Inside a cake cutter's welded frame, two moving-blade gantries each hang between four posts. We need the piece that joins one corner of a gantry to its post.

Take the post's side face as x = 0 and the gantry's mid-height as y = 0. The post is 50 mm box tube with a 3 mm wall. The gantry's end plate has two M10 threads at x = 35, y = ±45. It stands parallel to your piece and is up to 250 mm tall.

The welded frame may be 3 mm out along x or y, and the gantry must still be aligned before it is tightened. Shims take up the third direction. One corner carries up to 450 N downwards, and 650 N square to the end plate when the drive reverses. It lives in a bakery and is wiped daily. We need 160 a year.

The gantry must shift by 3 mm before it is fixed, so the holes matter most. I make them 17 mm for M10, which gives 3.5 mm each way. A thick washer has to bridge them.

The piece is a flat plate, 60 × 210 × 8 mm, laser-cut from 304 so that it welds to a stainless post. The holes sit 35 mm from the welded edge and 25 mm from the free one, which keeps a 28 mm washer within the plate wherever the bolt ends up.

The 650 N bends the plate at the weld: 650 × 35 / (210 × 8² / 6) = 10 MPa. Strength would allow a smaller plate. The 210 mm height spreads the load along the post's thin wall.

CAD program (FreeCAD, mm):

```python
"""Gantry lug."""

import FreeCAD as App
import Part
from FreeCAD import Vector

SIDES = (-1, 1)  # below and above


def column(h, x=0, y=0):
    """Two points one above the other."""
    return [(x, y + j * h / 2) for j in SIDES]


LUG, LUG_T, LUG_HOLE, LUG_PITCH, LUG_BORE = (60, 210), 8, 35, 90, 17  # the gantries float 3.5 each way until they are aligned and bolted


def drill(shape, points, d):
    """Through holes along z."""
    for x, y in points:
        shape = shape.cut(Part.makeCylinder(d / 2, LUG_T + 2, Vector(x, y, -1)))
    return shape


lug = Part.makeBox(*LUG, LUG_T, Vector(0, -LUG[1] / 2, 0))
lug = drill(lug, column(LUG_PITCH, LUG_HOLE), LUG_BORE)

result = lug
Part.show(result)
```
